Under each arm tip of a 134 g quadcopter hangs a motor. The part wanted encloses it from below and is also the foot the craft lands on. Datum: motor axis, x toward the rotor, ground z = 0.

- Motor: can 8.5 mm across and 20 mm long, top face at z 32, up to 3 mN m of torque. Keep it from turning and from sinking.
- The can's upper 6 mm sit in a socket, 10.4 mm outside at z 26 and 10.7 at z 32.
- Two 0.8 mm wires leave the can's lower end and must rise into the arm on the −x side.
- A screw boss at x −12.8 has its face at z 31, for a 1.4 x 5 mm tapping screw.
- A strut's T-shaped foot slides in from below and pulls toward −x: head 2.4 x 1.1 mm, x −9.05 to −7.95; neck 1.3 mm; z 14 to 21.5.
- Stay inside x 6.8, and within a 5.5 mm slot beyond x −7.6 above z 30.
- Landing load 15 N upward, taken by the arm's underside at z 32; damp ground.
- 240,000 a year.

One ABS moulding does it: a round cup 13 mm across at the top, with a duct on its −x side. The walls are 1.1 mm, and the foot is rounded by 2.6 mm to slide over the ground.

Three crush ribs grip the can over 5.8 mm of its length, each biting 0.045 mm, to hold it against its torque. They stand at 0 and ±100 degrees, which leaves the −x side open for the wires. Steps under the ribs lie 0.2 mm below the can, so it cannot sink but is not forced against its socket either.

The duct is 5.2 mm wide and reaches x −10.4. It takes the wires up, and its outer wall has a 1.4 mm slot for the strut's neck. The T-head lies behind that wall, so the strut can pull. Slot and opening widen downward, for the foot's entry and for the tool.

A 1.5 mm tongue near the top of the duct takes the screw. A 3.6 mm hole in the floor lets air in and water out.

The model, in CadQuery:

```python
"""Motor pod."""

import math
import cadquery as cq

MOTOR_D = 8.5
MOTOR_L = 20
POD_R, POD_WALL, POD_DRAFT, POD_ROUND = 6.5, 1.1, 0.6, 2.6
DUCT_W, DUCT_OUT, DUCT_BOTTOM = 5.2, 10.4, 7.5
FOOT_Z, FOOT_NECK, FOOT_PLAY = (14, 21.5), 1.3, 0.1  # the strut's foot stands in a slot of the duct
FOOT_HEAD, FOOT_T, FOOT_AT = 2.4, 1.1, 9.05  # and its T-head lies behind the duct's wall
TONGUE_OUT, TONGUE_TOP, TONGUE_T, POD_SCREW_AT = 16, 31, 1.5, 12.8
RIB_L, RIB_GRIP, MOTOR_PLAY, VENT_D = 6, 0.09, 0.2, 3.6
RIM_TIP = 32
SMALL = (1.4, 5)
CLEAR = {SMALL: 1.7}


def slope(degrees):
    return math.tan(math.radians(degrees))


def drafted(x0, x1, width, z0, z1, draft, inset=0):
    """A prism that has the outline, moved inward by inset, at z0 and narrows toward z1."""
    end = inset + abs(z1 - z0) * slope(draft)
    return (
        cq.Workplane("XY", origin=((x0 + x1) / 2, 0, z0))
        .rect(x1 - x0 - 2 * inset, width - 2 * inset)
        .workplane(offset=z1 - z0)
        .rect(x1 - x0 - 2 * end, width - 2 * end)
        .loft(ruled=True)
    )


def hole(x, y, d, z0, z1):
    return cq.Workplane("XY", origin=(x, y, z0)).circle(d / 2).extrude(z1 - z0)


def web(points, thick, at=0, draft=0):
    """A rib of profile (x, z) that is thick at height at, and thinner by its draft below."""
    sides = [
        cq.Wire.makePolygon([cq.Vector(x, side * (thick / 2 + (z - at) * slope(draft)), z) for x, z in points], close=True)
        for side in (-1, 1)
    ]
    return cq.Workplane(obj=cq.Solid.makeLoft(sides, True))


def pod_body(depth):
    r, height = POD_R - depth, RIM_TIP - depth
    cone = cq.Solid.makeCone(r - height * slope(POD_DRAFT), r, height, cq.Vector(0, 0, depth), cq.Vector(0, 0, 1))
    duct = drafted(-DUCT_OUT, 0, DUCT_W, RIM_TIP, DUCT_BOTTOM + depth, POD_DRAFT, inset=depth)
    return cq.Workplane(obj=cone).faces("<Z").edges().fillet(POD_ROUND - depth).union(duct)


# For the strut's foot, which slides in from below: the slot for its neck, and the opening in the duct's floor for its head.
neck_way = drafted(-DUCT_OUT - 1, 0.5 - FOOT_AT, FOOT_NECK + FOOT_PLAY,
                   FOOT_Z[1] + FOOT_PLAY / 2, DUCT_BOTTOM - 1, -0.5)
head_way = drafted(-FOOT_AT, FOOT_T + 0.3 - FOOT_AT, FOOT_HEAD + FOOT_PLAY,
                   DUCT_BOTTOM + POD_WALL + 0.05, DUCT_BOTTOM - 1, -8)

tongue = (
    cq.Workplane("XY", origin=(-TONGUE_OUT, 0, TONGUE_TOP - TONGUE_T))
    .box(TONGUE_OUT - DUCT_OUT + 0.5, DUCT_W - 0.1, TONGUE_T, centered=(False, True, False))
)

part = (
    pod_body(0)
    .union(tongue)
    .cut(pod_body(POD_WALL))
    .cut(hole(-POD_SCREW_AT, 0, CLEAR[SMALL], 28, 34))
    .cut(neck_way)
    .cut(head_way)
    .cut(hole(0, 0, VENT_D, -1, 2))  # lets air past the motor and up the duct, and water out
)

# three crush ribs grip the motor's can against its torque, and their steps keep it from sinking
foot, can, wall = RIM_TIP - MOTOR_L - MOTOR_PLAY, (MOTOR_D - RIB_GRIP) / 2, POD_R - 0.8
rib = web([(2.8, 0.6), (4.6, 0.9), (wall, 2.4), (wall, foot + RIB_L + 2.5), (can, foot + RIB_L), (can, foot), (3, foot)],
          POD_WALL, foot + RIB_L / 2, -0.5)
for angle in (-100, 0, 100):
    part = part.union(rib.rotate((0, 0, 0), (0, 0, 1), angle))

result = part
```
